A gearbox needs a third mount, which takes its drive torque into a cross tube below it.
- The gearbox has a flat side with an M12 thread, 20 mm deep, whose axis is level.
- The cross tube is 50 mm square with 6 mm corner radii. Its top lies 33 mm below the thread's axis, and its middle straight under it. It runs parallel to that axis.
- The part stands on the tube and lies flat against the gearbox's side.
- Load: 4.4 kN, up or down, reversing with drive and braking.
- The tube is welded into its frame before the gearbox arrives, so the hole must forgive small errors.
- Road spray; 20 a year.

The gearbox's side stands square across the tube, and the force runs straight up and down it, so a flat plate takes the load in its own plane: 6.35 mm S355, cut by laser, welded to the tube and powder coated, with the steel masked wherever the gearbox's side and the screw's head bear on it.

The foot is 38 mm wide, the full flat between the tube's corner radii, which keeps the weld off the curves. From there the sides run by tangents to a 17 mm radius about the eye, 33 mm up.

The hole is 13.5 mm for the M12 screw, so the gearbox may sit 0.75 mm off in any direction. With that play only friction holds a load that reverses, and powder coat in the joint would creep and let the screw go slack; hence the masking. An 8.8 screw tightened to 85 N m clamps with about 35 kN, which at a friction of 0.15 grips 5.3 kN, against the 4.4 kN. Wax round the joint keeps the spray out. Beside the hole remain 2 x 10.25 x 6.35 = 130 mm², and 4.4 kN puts 34 MPa on them. That is low enough for a load that reverses all day. A 25 mm screw still has over 18 mm of thread in the gearbox.

CAD program (FreeCAD, mm):

```python
"""Torque lug. Drawn flat: y is up from the tube's top, and z runs from the gearbox's side out through the plate."""

import math
import FreeCAD as App
import Part
from FreeCAD import Vector

Z = Vector(0, 0, 1)
T6 = 6.35
EYE = 33
CLEAR = {3: 3.4, 4: 4.5, 5: 5.5, 6: 6.6, 8: 9, 10: 11, 12: 13.5}


def through(points, d, t):
    """Holes through a plate that lies on z = 0."""
    return [Part.makeCylinder(d / 2, t + 2, Vector(x, y, -1)) for x, y in points]


def lug_outline(foot, eye, r):
    """From a straight foot between two points, by tangents to a round end about the eye."""
    def touch(point, hand):
        away = point - eye
        angle = hand * math.degrees(math.acos(r / away.Length))
        return eye + App.Rotation(Z, angle).multVec(away.normalize()) * r

    tip = eye + (eye - (foot[0] + foot[1]) * 0.5).normalize() * r
    start, end = touch(foot[0], -1), touch(foot[1], 1)
    sides = Part.makePolygon([start, *foot, end])
    arc = Part.Arc(end, tip, start).toShape()
    return Part.Face(Part.Wire(sides.Edges + [arc]))


sketch = lug_outline([Vector(-19, 0, 0), Vector(19, 0, 0)], Vector(0, EYE, 0), 17)
t = T6
holes = through([(0, EYE)], CLEAR[12], T6)

plate = sketch.extrude(Z * t).cut(holes)

result = plate
Part.show(result)
```
